We need the foot that joins one leg of a robot's floor stand to the concrete. Take the leg's axis as datum. The leg is a square steel tube, 60 outside, 4 wall, welded on; its lower end stands 15 mm above the floor. One M20 anchor comes up 58 mm outward from the leg's axis in both directions, so it sits diagonally off the corner. When the robot brakes hard, the anchor pulls with about 5 kN. The stand may reach at most 120 mm outward from the leg's axis. Indoor hall, painted with the stand. Four per robot, 12,000 a year.

The foot has to spread the leg's load and carry the anchor's pull back to the leg. A flat plate does both, plasma-cut from S235, which welds readily to the tube.

The 15 mm gap sets the thickness. The anchor sits about 40 mm from the leg's corner, so 5 kN gives 200 Nm. Across the 161 mm of plate at that corner the stress is 200,000 / (161 x 15² / 6) = 33 MPa, far below the steel's 235.

The plate is 130 square and shifted 22 outward both ways from the leg. That leaves 13 mm beside the tube's inner faces for the weld and 18 mm of metal outside the anchor hole. It ends 87 from the leg's axis, within the 120 allowed. The hole is 22, to give the M20 anchor some play. Corners are rounded to 10, and the cut edges are tumbled so that the paint holds.

CAD program (FreeCAD, mm):

```python
"""Stand foot. The origin is the plate's centre, on the floor; the leg's axis stands at (-22, -22)."""

import FreeCAD as App
import Part
from FreeCAD import Vector

FOOT_PLATE = 130
FOOT_THICK = 15
ANCHOR_HOLE = (36, 36)

plate = Part.makeBox(FOOT_PLATE, FOOT_PLATE, FOOT_THICK, Vector(-FOOT_PLATE / 2, -FOOT_PLATE / 2, 0))
corners = [e for e in plate.Edges if abs(e.CenterOfMass.z - FOOT_THICK / 2) < 1e-6]
plate = plate.makeFillet(10, corners)

hole = Part.makeCylinder(22 / 2, FOOT_THICK + 2, Vector(*ANCHOR_HOLE, -1))

result = plate.cut(hole)
Part.show(result)
```
